- This piece is the movable front of a block plane's sole. It slides to set the gap ahead of the blade and is then locked.
- Datum: stud axis at x 0 with the gap closed, x towards the blade, z up from the sole.
- Recess in the body: 42 mm wide, 4 mm deep, front end at x −17.5 with 6 mm corner radii.
- Cutting edge at x 25; the closed gap must be 0.5 mm or less.
- Travel: 3 mm forward.
- An M5 stud enters 7.5 mm from above, through an 11 mm wide oblong hole in the body. A knob on it clamps a lever against the body's top face at z 15.5.
- Clamping pull: about 550 N.
- Must finish flat with the surrounding sole within 0.05 mm; wood slides over it from the front.
- 20,000 a year, each paired with one body.

Flatness with the sole decides how this plate is made. It is cast iron, milled, then ground while locked in its own body, so both faces are cut in the same passes.

At 41.9 mm wide it has 0.1 mm of play in the recess. Its rear edge at x 24.6 leaves a 0.4 mm gap, and its front edge at x −14 still has 0.5 mm to spare after the 3 mm travel. A 1 mm chamfer along the front edge leads the work on.

The 10 mm boss passes through the oblong hole and stops at z 14.5, 1 mm below the lever's seat. The knob therefore squeezes the lever and the body, not the boss. The M5 thread is 10 mm deep for a stud that enters 7.5 mm, or 1.5 diameters. About 2 mm of iron remains between the drill point and the sole.

The part in FreeCAD (millimetres):

```python
"""Mouth plate."""

from math import radians, tan

import FreeCAD as App
import Part
from FreeCAD import Vector

EDGE_X = 50.5
STUD_X = 25.5
MOUTH_W = 42
RECESS_X, RECESS_R, PLATE_T = 8, 6, 4
MOUTH_GAP, MOUTH_TRAVEL, PLATE_PLAY, PLATE_LEAD = 0.4, 3, 0.1, 1
PLATE_BOSS_D, PLATE_BOSS_Z, PLATE_TAP, PLATE_DRILL = 10, 14.5, 10, 11.2
LEAD_IN = 0.2  # countersink of tapped and reamed holes


def drilled(d, depth, drill_d=None, drill_depth=None):
    """A blind hole down from z = 0 with the drill's point; a tapped or reamed one is countersunk, and has the smaller drill below."""
    r, deep = (drill_d or d) / 2, drill_depth or depth
    points = [(0, 0), (0, -deep - r / tan(radians(59))), (r, -deep)]
    if drill_d:
        points += [(r, -depth), (d / 2, -depth), (d / 2, -LEAD_IN), (d / 2 + LEAD_IN, 0)]
    else:
        points += [(r, 0)]
    profile = Part.makePolygon([Vector(x, 0, z) for x, z in points + points[:1]])
    return Part.Face(profile).revolve(Vector(0, 0, 0), Vector(0, 0, 1), 360)


PLATE_X0, PLATE_X1, PLATE_W = RECESS_X + MOUTH_TRAVEL + 0.5 - STUD_X, EDGE_X - MOUTH_GAP - STUD_X, MOUTH_W - PLATE_PLAY

# The front of the sole, with a lead-in for the work and a tapped boss for the stud
plate = Part.makeBox(PLATE_X1 - PLATE_X0, PLATE_W, PLATE_T, Vector(PLATE_X0, -PLATE_W / 2, 0))
corners = [e for e in plate.Edges if e.BoundBox.ZLength > PLATE_T / 2 and e.BoundBox.XMax < PLATE_X0 + 1]
plate = plate.makeFillet(RECESS_R, corners)
lead = Part.Face(
    Part.makePolygon(
        [
            Vector(PLATE_X0, -PLATE_W, PLATE_LEAD),
            Vector(PLATE_X0, -PLATE_W, 0),
            Vector(PLATE_X0 + PLATE_LEAD, -PLATE_W, 0),
            Vector(PLATE_X0, -PLATE_W, PLATE_LEAD),
        ]
    )
).extrude(Vector(0, 2 * PLATE_W, 0))
boss = Part.makeCylinder(PLATE_BOSS_D / 2, PLATE_BOSS_Z)

hole = drilled(5, PLATE_TAP, 4.2, PLATE_DRILL).translated(Vector(0, 0, PLATE_BOSS_Z))
result = plate.cut(lead).fuse(boss).cut(hole).removeSplitter()
Part.show(result)
```
